This plate closes the rear end of a linear stage and carries its connectors. 500 a year. Datum: centre of the base's end face at the machine face; y across, z up, mm. The base is 220 wide.

- Base: M6 threads y=0/±86, 5 mm pins standing out 5 at y=±62, all z=8.5. It is earthed, and its M6 threads are bare; plate and cover are earthed to it through their screws.
- Cover, 3 thick, lies on z=79: M3 countersunk at y=0/±71, 8.5 outward; its countersinks are bare.
- Sockets, pushed through from inside already wired, z=48: two with M16 thread and 18 hexagon flange at y=8/36, one with M10 and 12 hexagon at y=60. Panel threads are 9 and 7 long, nuts 2.8 and 2; the backs reach 10 inward from the flange's seat. The y=8 shell must be earthed.
- Transport screw M3x25 into the carriage at y=101, z=69.5; the carriage then stands 11 inside. In use it is stowed in the base at y=74, z=8.5.
- Carrying handles: M6, y=±67, z=28.5. Side covers: M4, z=11.

The stage weighs 22.5 kg. Moving fittings come within 1 mm of the inner face.

Fifteen millimetres of 6061-T6, milled, gives room for M3 threads in the top edge and M4 threads in the sides.

The sockets' threads are too short for that thickness. Pockets 11 deep from inside leave 4 mm walls, which the 9 and 7 mm threads pass with room for their nuts. Each pocket is 0.2 wider than the flange's flats, so the socket can't turn while its nut is tightened, and no socket stands out toward the carriage.

One pin hole is round, the other a slot along the width, which takes up pitch error.

The transport screw's head is sunk 8 mm. That leaves 7 mm of plate under it, so the screw reaches 18 inside and holds 7 mm in the carriage. The stowing hole isn't sunk, and 10 mm of screw enters the base.

A 23 mm seat round the first socket is cut bare after anodising, to earth its shell through the nut. The floors of the three M6 counterbores and the M3 threads in the top edge are cut after anodising too. The M6 screws then carry the earth from the base to the plate, and the M3 screws carry it on to the cover; both are set without thread-locker.

The part in build123d (millimetres):

```python
"""Rear plate."""

import math
from build123d import *

COARSE = {3: 0.5, 4: 0.7, 5: 0.8, 6: 1.0}  # ISO 261 pitches
CLEAR = {3: 3.4, 4: 4.5, 5: 5.5, 6: 6.6, 8: 9.0}  # ISO 273 medium clearance holes
COUNTERBORE = {3: 6.5, 4: 8.0, 5: 9.5, 6: 11.0, 8: 15.0}  # for ISO 4762 heads
RUNOUT = 3  # pitches drilled beyond a blind thread
LEAD = 0.3  # lead-in chamfer of holes
DOWEL_D = 5
DOWEL_IN = 7
DOWEL_SLIP = 5.03
DOWEL_SLOT, SLOT_LEAD = (6, 5.05), 0.8  # the second dowel of a pair stands in a slot, which takes up the error of their pitch
REAM_STOCK, REAM_RUNOUT = 0.2, 0.6  # a reamer's pilot hole is so much narrower and deeper
SEAT_PLAY = 0.2
BASE_L, WIDTH = 600, 220
PLATE_T, PLATE_H, PLATE_SHOULDER, PLATE_MIDDLE, PLATE_R, PLATE_FOOT_R = 15, 79, 75, 164, 3, 1
PLATE_SCREW_Y, PLATE_SCREW_Z, PLATE_SINK = 86, 8.5, 6.2
PLATE_DOWEL_Y = 62
HANDLE_Y, HANDLE_Z = 67, 28.5  # M6, for carrying handles
SIDE_Z = 11  # M4, for optional side covers
COVER_SCREW_X, COVER_SCREW_Y = 308.5, 71
POWER_SOCKET_Y, SIGNAL_SOCKET_Y, LIMIT_SOCKET_Y, SOCKET_Z = 8, 36, 60, 48
SOCKET_WALL = 4
PANEL_HOLE = {12: 16.5, 8: 10.2}
FLANGE_FLATS, FLANGE_ROOM = {12: 18, 8: 12}, {12: (24, 5.5), 8: (17, 3.5)}  # a pocket of that height and corner keeps the flange from turning
NUT_SEAT_D, NUT_SINK = 23, 0.2  # bare seat that earths the power socket's shell
LOCK_Y, LOCK_Z = 101, 69.5  # M3, for the shipping lock
LOCK_SINK = 8
STOW_Y = 74
SIDES = (-1, 1)
PLATE_SPOTS = [(k * PLATE_SCREW_Y, PLATE_SCREW_Z) for k in (-1, 0, 1)]
PLATE_DOWELS = [(s * PLATE_DOWEL_Y, PLATE_SCREW_Z) for s in SIDES]
HANDLE_SPOTS = [(s * HANDLE_Y, HANDLE_Z) for s in SIDES]
SOCKET_SPOTS = [(size, (y, SOCKET_Z)) for size, y in ((12, POWER_SOCKET_Y), (12, SIGNAL_SOCKET_Y), (8, LIMIT_SOCKET_Y))]
STOW_SPOT = (STOW_Y, PLATE_SCREW_Z)
COVER_SPOTS = [(e * COVER_SCREW_X, k * COVER_SCREW_Y) for e in SIDES for k in (-1, 0, 1)]
PLATE_TOP_SPOTS = [(x - BASE_L / 2, y) for x, y in COVER_SPOTS if x > 0]
SMALL_THREAD = 8
SIDE_THREAD = 8.5
DOWN = (Align.CENTER, Align.CENTER, Align.MAX)


def on(face, level, spots):
    """A place for each spot on the face that looks along face ("+X" to "-Z") and lies at level."""
    k = "XYZ".index(face[1])
    out = [0, 0, 0]
    out[k] = int(face[0] + "1")
    return [Location(Plane(origin=(*p[:k], level, *p[k:]), z_dir=out, x_dir=(0, 1, 0) if k == 0 else (1, 0, 0))) for p in spots]


def bored(places, *steps, lead=LEAD):
    """A stepped hole at each place: (diameter, depth) from the widest on, with a lead-in."""
    with Locations(*places):
        for d, depth in steps:
            Cylinder(d / 2, depth, align=DOWN, mode=Mode.SUBTRACT)
        if lead:
            Cone(steps[0][0] / 2, steps[0][0] / 2 + lead, lead, align=DOWN, mode=Mode.SUBTRACT)


def tapped(places, d, depth):
    """A blind metric thread at each place, with its core hole."""
    bored(places, (d, depth), (d - COARSE[d], depth + RUNOUT * COARSE[d]))


def reamed(places, d):
    """A blind dowel hole at each place, with its pilot hole."""
    bored(places, (d, DOWEL_IN), (round(d, 1) - REAM_STOCK, DOWEL_IN + REAM_RUNOUT))


def slotted(place, depth, pilot):
    """A dowel's slot along the place's x, drawn out from a drilled hole that is pilot deep."""
    bored([place], (DOWEL_D - REAM_STOCK, pilot), lead=SLOT_LEAD)
    with BuildSketch(mode=Mode.PRIVATE) as slot:
        SlotOverall(*DOWEL_SLOT)
    extrude(place * slot.sketch, amount=-depth, mode=Mode.SUBTRACT)


def pocketed(face, level, pockets, radius, depth):
    """A pocket with round corners for each (middle, size) on that face."""
    for middle, size in pockets:
        with BuildSketch(mode=Mode.PRIVATE) as pocket:
            RectangleRounded(*size, radius)
        extrude(on(face, level, [middle])[0] * pocket.sketch, amount=-depth, mode=Mode.SUBTRACT)


def outline(corners):
    """A face through the corners: (u, v), or (u, v, radius) where it is rounded."""
    with BuildSketch(mode=Mode.PRIVATE) as sketch:
        with BuildLine():
            Polyline([c[:2] for c in corners], close=True)
        make_face()
        for radius in {c[2] for c in corners if len(c) > 2}:
            spots = [c[:2] for c in corners if c[2:] == (radius,)]
            fillet([v for v in sketch.vertices() if any(math.dist((v.X, v.Y), p) < 1e-6 for p in spots)], radius)
    return sketch.sketch


def mirrored(corners):
    """The other half of an outline that is symmetric about u = 0."""
    return [(-c[0], *c[1:]) for c in reversed(corners)]


def plate_section():
    half = [(WIDTH / 2, 0, PLATE_FOOT_R), (WIDTH / 2, PLATE_SHOULDER, PLATE_R), (PLATE_MIDDLE / 2, PLATE_SHOULDER, PLATE_R), (PLATE_MIDDLE / 2, PLATE_H)]
    return half + mirrored(half)


def end_plate():
    """What both end plates share. The inner face lies at x = 0."""
    with BuildPart(mode=Mode.PRIVATE) as plate:
        with BuildSketch(Plane.YZ):
            add(outline(plate_section()))
        extrude(amount=PLATE_T)
        bored(on("+X", PLATE_T, PLATE_SPOTS), (COUNTERBORE[6], PLATE_SINK), (CLEAR[6], PLATE_T))
        tapped(on("+X", PLATE_T, HANDLE_SPOTS), 6, SMALL_THREAD)
        first, second = on("-X", 0, PLATE_DOWELS)
        reamed([first], DOWEL_SLIP)
        slotted(second, DOWEL_IN, DOWEL_IN + REAM_RUNOUT)
        tapped(on("+Z", PLATE_H, PLATE_TOP_SPOTS), 3, SMALL_THREAD)
        for face, y in (("-Y", -WIDTH / 2), ("+Y", WIDTH / 2)):
            tapped(on(face, y, [(PLATE_T / 2, SIDE_Z)]), 4, SIDE_THREAD)
    return plate.part


with BuildPart() as plate:
    add(end_plate())
    for size, spot in SOCKET_SPOTS:
        height, corner = FLANGE_ROOM[size]
        pocketed("-X", 0, [(spot, (FLANGE_FLATS[size] + SEAT_PLAY, height))], corner, PLATE_T - SOCKET_WALL)
        bored(on("+X", PLATE_T, [spot]), (PANEL_HOLE[size], SOCKET_WALL))
    bored(on("+X", PLATE_T, [(POWER_SOCKET_Y, SOCKET_Z)]), (NUT_SEAT_D, NUT_SINK), lead=0)
    bored(on("+X", PLATE_T, [(LOCK_Y, LOCK_Z)]), (COUNTERBORE[3], LOCK_SINK), (CLEAR[3], PLATE_T))
    bored(on("+X", PLATE_T, [STOW_SPOT]), (CLEAR[3], PLATE_T))

result = plate.part
```
